Design a small wheel that rides on a fan motor's rotor, blows air over the motor's fixed cooling fins, and helps to keep water out of the gap behind the rotor.

All depths run rearward from the rotor flange's rear face. The flange has M4 threads on a 101 mm radius at 50°, 170° and 290°. The rotor cup, 86 mm in radius, passes through your wheel and ends at 45.5 mm. A fixed collar, 87 to 89.5 mm in radius, surrounds the cup; its tip is at 33.5 mm. Fixed ribs begin at 51.5 mm, and tall fins stand outside 116 mm radius.

Speed is 2,750 rpm, in damp air down to -25 °C. Running gaps should be about 1 mm. Screws can be reached from the rear only. 4,000 a year.

One piece has to carry vanes, a water seal and long mounts, so I mould it in flame-retardant PA6 with 30% glass.

A 2.4 mm web surrounds the cup with 0.3 mm of room for sealant. Its rear face stops 1 mm short of the collar's tip. From it a skirt runs back outside the collar, again with 1 mm of gap, and overlaps it by 12 mm. Water must turn twice to get in.

Eighteen straight vanes reach out to 112 mm radius, 4 mm short of the tall fins, and end 6 mm before the ribs. They taper by 1° a side so that they leave the mould.

Three hollow posts, 32.5 mm long, bridge the distance to the flange. Their walls are about 2 mm and their floors 2.5 mm, which avoids thick lumps. The M4 screws drop in from behind and clamp the floors. The posts sit midway between vanes.

The part in FreeCAD (millimetres):

```python
"""Cooling wheel. z runs rearward; the rotor flange's rear face, the brief's datum, lies at z = 292.5 (FLANGE_END)."""

import math

import FreeCAD as App
import Part
from FreeCAD import Vector

PLATE = 500
CLEAR = {3: 3.4, 4: 4.5, 5: 5.5, 6: 6.6, 8: 9}  # ISO 273 clearance holes
BACK_T = 3
SEAT_Z = 282
CUP_R = 86
CUP_END = 338
FLANGE_T = 7.5
FLANGE_END = SEAT_Z + BACK_T + FLANGE_T
SEAL_GAP, COLLAR_R, COLLAR_T, COLLAR_Z = 1, 87, 2.5, 326  # labyrinth: the collar runs between the cup and the cooling wheel's skirt
VANES, VANE_R, VANE_T, POST_R, POST_BORE, POST_FLOOR = 18, 112, 2.4, 101, 9.6, 2.5  # cooling wheel
VANE_Z = COLLAR_Z - SEAL_GAP - VANE_T
AXIS = Vector(0, 0, 1)


def circle_of(radius, count, start=0):
    angles = [math.radians(start + i * 360 / count) for i in range(count)]
    return [(radius * math.cos(a), radius * math.sin(a)) for a in angles]


POSTS = circle_of(POST_R, 3, 50)


def vane_outline(z, inset):
    x1, x2, y = skirt + 1 + inset, VANE_R - inset, VANE_T / 2 - inset
    return Part.makePolygon([Vector(x1, -y, z), Vector(x2, -y, z), Vector(x2, y, z), Vector(x1, y, z), Vector(x1, -y, z)])


bore, skirt, back = CUP_R + 0.3, COLLAR_R + COLLAR_T + SEAL_GAP, VANE_Z + VANE_T

section = [(bore, VANE_Z), (POST_R, VANE_Z), (POST_R - 0.05, back), (skirt + 2.2, back), (skirt + 2, CUP_END),
           (skirt + 0.3, CUP_END), (skirt, back), (bore + 0.05, back)]
outline = Part.makePolygon([Vector(x, 0, z) for x, z in section + section[:1]])
wheel = Part.Face(outline).revolve(Vector(0, 0, 0), AXIS, 360)
# both feet of the skirt
feet = [e for e in wheel.Edges
        if isinstance(e.Curve, Part.Circle)
        and abs(e.Curve.Center.z - back) < 0.01
        and skirt - 0.1 < e.Curve.Radius < skirt + 2.3]
wheel = wheel.makeFillet(0.6, feet)

height = CUP_END - VANE_Z
vane = Part.makeLoft([vane_outline(VANE_Z, 0), vane_outline(CUP_END, height * math.tan(math.radians(1)))], True, True)
vanes = [vane.rotated(Vector(0, 0, 0), AXIS, i * 360 / VANES) for i in range(VANES)]

posts = [Part.makeCone(POST_BORE / 2 + 2, POST_BORE / 2 + 2.6, back - FLANGE_END, Vector(x, y, FLANGE_END))
         for x, y in POSTS]
wheel = wheel.multiFuse(vanes + posts).removeSplitter()

for x, y in POSTS:
    wheel = wheel.cut(Part.makeCone(POST_BORE / 2, POST_BORE / 2 + 0.55, back - FLANGE_END - POST_FLOOR,
                                    Vector(x, y, FLANGE_END + POST_FLOOR)))
    wheel = wheel.cut(Part.makeCylinder(CLEAR[4] / 2, PLATE, Vector(x, y, 0)))

result = wheel.removeSplitter()
Part.show(result)
```
